The lid of a quadcopter's body doubles as the platform for an action camera. Positions are from a datum on its centre line, measured along its top face.

- The camera weighs up to 120 g, about 10 N in the hardest pull-up, and is tied down by a strap 15 mm wide that passes under the lid.
- Two M3 screws hold the front, 22.3 mm ahead of the datum and 8.8 mm either side.
- An aerial jack with a 6.35 mm thread comes through 50.3 mm behind the datum. Its 9.6 mm washer and nut hold the tail.
- Two aerial tubes rise from the body 62.5 mm behind the datum; the lid must stop short of them.
- The body can support the lid all round its edge, and is at most 57 mm wide.
- Circuit boards below need air.
- 300 a year.

Air for the boards and a light load both suit a pierced sheet: 1.5 mm phenolic laminate, routed. The outline is a teardrop 88 mm long and 45 mm wide, ending 60.6 mm behind the datum, just ahead of the tubes.

Hexagonal openings 8.9 mm across at a pitch of 11.9 leave 3 mm webs. They stop 2.7 mm from the edge, so a closed rim rests on the body. Their corners are rounded to 0.8 mm for a 1.5 mm cutter, and slivers where a cell meets the rim are left solid. Solid lands also remain round the screws and under the jack's washer.

The strap slots are 16.6 x 2.7 mm, 19.6 mm either side of the centre line. The strap pulls up on the sheet, which the edge beneath can't resist, but that pull only clamps the camera to the lid. In a pull-up the camera presses down and the edge carries it. Even with all 10 N on the centre line of a 45 mm span, the moment is 10 x 45 / 4 = 112 N mm. The 10 mm of solid web left between the cross slots then sees 112 / (10 x 1.5² / 6) = 30 MPa, where phenolic laminate bears about 100 in bending. The jack's hole is 6.5 mm. There are also two cross slots, mostly on one side, and two 2 mm holes near the jack.

The part in FreeCAD (millimetres):

```python
"""Deck. Its top face is z = 0."""

import math
import FreeCAD as App
import Part
from FreeCAD import Vector

SIDES = (-1, 1)
M3_CLEAR = 3.2
DECK_T = 1.5
DECK_R, DECK_V, DECK_FLAT = 22.4, -4.9, 3.5
DECK_ARCS = [(120, 23), (55, 15)]  # radius and sweep of the flank's arcs
CELL, CELL_PITCH, CELL_V, CELL_R, CELL_RIM, CELL_WEB = 8.9, 11.9, 0.4, 0.8, 2.7, 1.6
CROSS_SLOT_X, CROSS_SLOT_L, CROSS_SLOT_W, CROSS_SLOT_V = -7.6, 17, 2.2, (-14.5, 16)
STRAP_SLOT_X, STRAP_SLOT_L, STRAP_SLOT_W, STRAP_SLOT_V = 19.6, 16.6, 2.7, 0.7
DECK_SCREW_X, DECK_SCREW_V, DECK_SCREW_LAND = 8.8, -22.3, 3.1
PEEP_X, PEEP_V, PEEP_D = 6.5, 48.2, 2
SMA_V = 50.3
SMA_HOLE = 6.5
SMA_WASHER_D = 9.6
DECK_HOLES = [(side * DECK_SCREW_X, DECK_SCREW_V) for side in SIDES]


def eased(face, outer):
    """The face with its outside corners rounded."""
    return face.makeOffset2D(-outer).makeOffset2D(outer)


def deck_face(inset=0.0):
    """The deck's teardrop outline, drawn in by inset."""
    x, y = DECK_R - inset, DECK_V
    bottom = Part.Arc(Vector(-x, y, 0), Vector(0, y - x, 0), Vector(x, y, 0)).toShape()
    right = [Part.LineSegment(Vector(x, y, 0), Vector(x, y + DECK_FLAT, 0)).toShape()]
    left = [Part.LineSegment(Vector(-x, y + DECK_FLAT, 0), Vector(-x, y, 0)).toShape()]
    y += DECK_FLAT
    angle = 0
    for radius, sweep in DECK_ARCS:
        r = radius - inset
        cx = x - r * math.cos(math.radians(angle))
        cy = y - r * math.sin(math.radians(angle))
        middle = math.radians(angle + sweep / 2)
        angle += sweep
        end = math.radians(angle)
        points = [(x, y)] + [(cx + r * math.cos(a), cy + r * math.sin(a)) for a in (middle, end)]
        right.append(Part.Arc(*[Vector(px, py, 0) for px, py in points]).toShape())
        left = [Part.Arc(*[Vector(-px, py, 0) for px, py in reversed(points)]).toShape()] + left
        x, y = points[-1]
    rest = math.radians(90 - angle)
    r = x / math.sin(rest)
    tip = y + r * (1 - math.cos(rest))
    top = Part.Arc(Vector(x, y, 0), Vector(0, tip, 0), Vector(-x, y, 0)).toShape()
    return Part.Face(Part.Wire([bottom] + right + [top] + left))


def disc(x, y, radius):
    return Part.Face(Part.Wire(Part.makeCircle(radius, Vector(x, y, 0))))


def slot(x, y, length, width, rotation=0):
    r = width / 2
    h = length / 2 - r
    outline = Part.Wire([
        Part.LineSegment(Vector(-h, -r, 0), Vector(h, -r, 0)).toShape(),
        Part.Arc(Vector(h, -r, 0), Vector(h + r, 0, 0), Vector(h, r, 0)).toShape(),
        Part.LineSegment(Vector(h, r, 0), Vector(-h, r, 0)).toShape(),
        Part.Arc(Vector(-h, r, 0), Vector(-h - r, 0, 0), Vector(-h, -r, 0)).toShape(),
    ])
    face = Part.Face(outline)
    face.Placement = App.Placement(Vector(x, y, 0), App.Rotation(Vector(0, 0, 1), rotation))
    return face


def deck_slots(more=0.0):
    slots = [slot(CROSS_SLOT_X, v, CROSS_SLOT_L + 2 * more, CROSS_SLOT_W + 2 * more) for v in CROSS_SLOT_V]
    for side in SIDES:
        slots.append(slot(side * STRAP_SLOT_X, STRAP_SLOT_V, STRAP_SLOT_L + 2 * more, STRAP_SLOT_W + 2 * more, rotation=90))  # for an action camera's strap
    return slots


def cell(x, y):
    r = CELL / 2 / math.cos(math.radians(30))
    corners = [Vector(x + r * math.cos(math.radians(a)), y + r * math.sin(math.radians(a)), 0) for a in range(30, 390, 60)]
    return Part.Face(Part.makePolygon(corners + corners[:1]))


cells = Part.makeCompound([
    cell((k + row % 2 / 2) * CELL_PITCH, CELL_V + row * CELL_PITCH * math.sin(math.radians(60)))
    for row in range(-2, 5) for k in range(-2, 2)
])
cells = cells.common(deck_face(CELL_RIM))
lands = deck_slots(CELL_WEB)
lands += [disc(x, v, DECK_SCREW_LAND) for x, v in DECK_HOLES]
lands.append(disc(0, SMA_V, SMA_WASHER_D / 2 + CELL_WEB))
cells = cells.cut(lands)

openings = [eased(opening, CELL_R) for opening in cells.Faces if opening.Area > (3 * CELL_R) ** 2]
openings += deck_slots()
openings += [disc(x, v, M3_CLEAR / 2) for x, v in DECK_HOLES]
openings += [disc(side * PEEP_X, PEEP_V, PEEP_D / 2) for side in SIDES]
openings.append(disc(0, SMA_V, SMA_HOLE / 2))

down = Vector(0, 0, -DECK_T)
deck = deck_face().extrude(down)
deck = deck.cut([opening.extrude(down) for opening in openings])

result = deck.removeSplitter()
Part.show(result)
```
